One end of a rotor's axis, and the fixed end of its return spring, need a support inside a guitar controller. Datum: the axis; x and y across it, y toward the guitar's face; "out" is the distance along the axis from the rotor's middle.

- Journal: 7 mm diameter, from 12.75 to 15 mm out, with a 9 mm shoulder inside that. Worst load 140 N, toward -x and -y.
- Shell: inner face at y = 11; floor at y = -21.
- Two shell ribs, 1.4 mm thick, at x = ±21, from y = 11 down to 3. Each ends in a boss at y = 3, 18.6 mm out, for a 2.9 mm screw driven toward +y.
- Extension spring, 6.4 mm across, eye 4.6 mm inside, centred 9.5 mm out. Fixed end at (-33, -15.9); moving end swings from (7, -14.5) to (15, -5.6). Pull 8 to 20 N.
- The spring must stay free along its whole swing.
- 500,000 a year, dry indoor use.

The journal load pushes the plate away from the shell and the spring pulls it sideways, so it needs both firm screws and a stiff tail. One ABS moulding, 2 mm thick, does it.

The plate lies from 13 to 15 mm out, which leaves the rotor's shoulder 0.25 mm of end play. The bearing is a plain 7.2 mm hole. The plate's top stands against the shell's inner face, between the ribs with 0.25 mm a side, so it is placed before any screw goes in. Two ears turn outward under the bosses; a slide forms their 3.2 mm holes.

A tail runs out to the spring's fixed end and carries a 4.1 mm post. The eye pulls 3.5 mm above the plate: 20 × 3.5 = 70 N·mm, about 10 MPa in the post. A low rib beside the post seats the eye and keeps the coil off the plate. It is 3 mm high, so an eye of 0.9 mm wire resting on it has its centre 3.45 mm up; the coil's radius is 3.2 mm, which leaves it 0.25 mm clear. A rib of 2.7 mm would fail by 0.05 mm, with the eye's centre only 3.15 mm up. A second rib, 5 mm high and 31 mm long, stiffens the tail against the pull and lies just above the spring's swing.

CAD program (FreeCAD, mm):

```python
"""Spring plate. Z is the rotor's axis, and "out" runs toward -Z; TOP, INSIDE, STOP_Z and WHAMMY_Z are heights above the guitar's back."""

import FreeCAD as App
import Part
from FreeCAD import Vector
from math import cos, radians, sin, tan

WALL, RIB, DRAFT, FINE_DRAFT, PLAY = 2, 1.4, 1, 0.6, 0.25
CLEARANCE = 3.2
SPRING_POST = 4
WHAMMY_COIL = (6.4, 0.9, 40)
TOP = 36
INSIDE = TOP - WALL
WHAMMY_Z = 23
ROTOR_HALF = 6
JOURNAL = 7
PLATE_Y, ROTOR_PIN, ANCHOR_ANGLE = 13, (7, -14.5), 182
STOP_REACH, STOP_Z, PLATE_EAR = 21, 26, 18.6  # the shell's two ribs also stop the rotor; each has a boss for this plate, PLATE_EAR out

X_AXIS, Z_AXIS = Vector(1, 0, 0), Vector(0, 0, 1)


def polar(radius, angle):
    return Vector(radius * cos(radians(angle)), radius * sin(radians(angle)), 0)


WHAMMY_ANCHOR = Vector(*ROTOR_PIN, 0) + polar(WHAMMY_COIL[2], ANCHOR_ANGLE)
WHAMMY_SPRING_Z = -(ROTOR_HALF + PLATE_Y) / 2


def drafted_block(length, width, height, draft):
    """A block centred on the origin that narrows away from z = 0; a negative height runs toward -Z."""
    x, y, rise = length / 2, width / 2, abs(height)
    inset = rise * tan(radians(draft))
    block = Part.makeWedge(-x, 0, -y, inset - y, inset - x, x, rise, y, y - inset, x - inset)
    block.rotate(Vector(0, 0, 0), X_AXIS, 90 if height > 0 else -90)
    return block


def ear_holes(side):
    return [
        Part.makeCylinder(CLEARANCE / 2, 30, Vector(x, STOP_Z - WHAMMY_Z, side * PLATE_EAR), Vector(0, -1, 0))
        for x in (-STOP_REACH, STOP_REACH)
    ]


def side_plate(side, lower):
    """A plate that stands on the shell between its stop ribs, with two ears for screws; lower is its outline below them."""
    level, top, end, half = STOP_Z - WHAMMY_Z, INSIDE - WHAMMY_Z, STOP_REACH + 4.5, STOP_REACH - RIB / 2 - PLAY
    corners = [
        *lower,
        (end, level - 6, 2),
        (end, level, 0),
        (half, level, 0),
        (half, top, 1),
        (-half, top, 1),
        (-half, level, 0),
        (-end, level, 0),
    ]
    points = [Vector(x, y, side * PLATE_Y) for x, y, radius in corners]
    outline = Part.makePolygon(points + points[:1])
    body = Part.Face(outline).extrude(Vector(0, 0, side * WALL))
    for x, y, radius in corners:
        if radius:
            corner = [
                edge
                for edge in body.Edges
                if all(abs(v.X - x) < 1e-5 and abs(v.Y - y) < 1e-5 for v in edge.Vertexes)
            ]
            body = body.makeFillet(radius, corner)
    ears = []
    for x in (-STOP_REACH, STOP_REACH):
        ear = drafted_block(7.6, WALL + 0.1, side * (PLATE_EAR + 3.6 - PLATE_Y), FINE_DRAFT)
        ear.translate(Vector(x, level - WALL / 2, side * PLATE_Y))
        ears.append(ear)
    return body.multiFuse(ears).cut(ear_holes(side))


foot, nose = WHAMMY_ANCHOR.y - 3.5, WHAMMY_ANCHOR.x - 5.5
plate = side_plate(-1, [(nose, -9, 2), (nose, foot, 2), (12, foot, 4)])
plate = plate.cut(Part.makeCylinder((JOURNAL + 0.2) / 2, WALL, Vector(0, 0, -PLATE_Y - WALL)))

anchor = Vector(WHAMMY_ANCHOR.x, WHAMMY_ANCHOR.y, -PLATE_Y)
post_radius, post_height = (SPRING_POST + 0.1) / 2, WHAMMY_SPRING_Z + 5 + PLATE_Y
post = Part.makeCone(post_radius, post_radius - post_height * tan(radians(FINE_DRAFT)), post_height, anchor)

# seats the spring's eye, so that its coil stays clear of the plate
post_rib = drafted_block(4.5, RIB, WHAMMY_SPRING_Z - 0.5 + PLATE_Y, DRAFT)
post_rib.translate(anchor + Vector(-2.25, 0, 0))

# rib against the spring's pull
pull_rib = drafted_block(31, RIB, 5, DRAFT)
pull_rib.translate(Vector(12.5, 4.9, 0))
pull_rib.rotate(Vector(0, 0, 0), Z_AXIS, 12)
pull_rib.translate(anchor)

result = plate.multiFuse([post, post_rib, pull_rib]).removeSplitter()
Part.show(result)
```
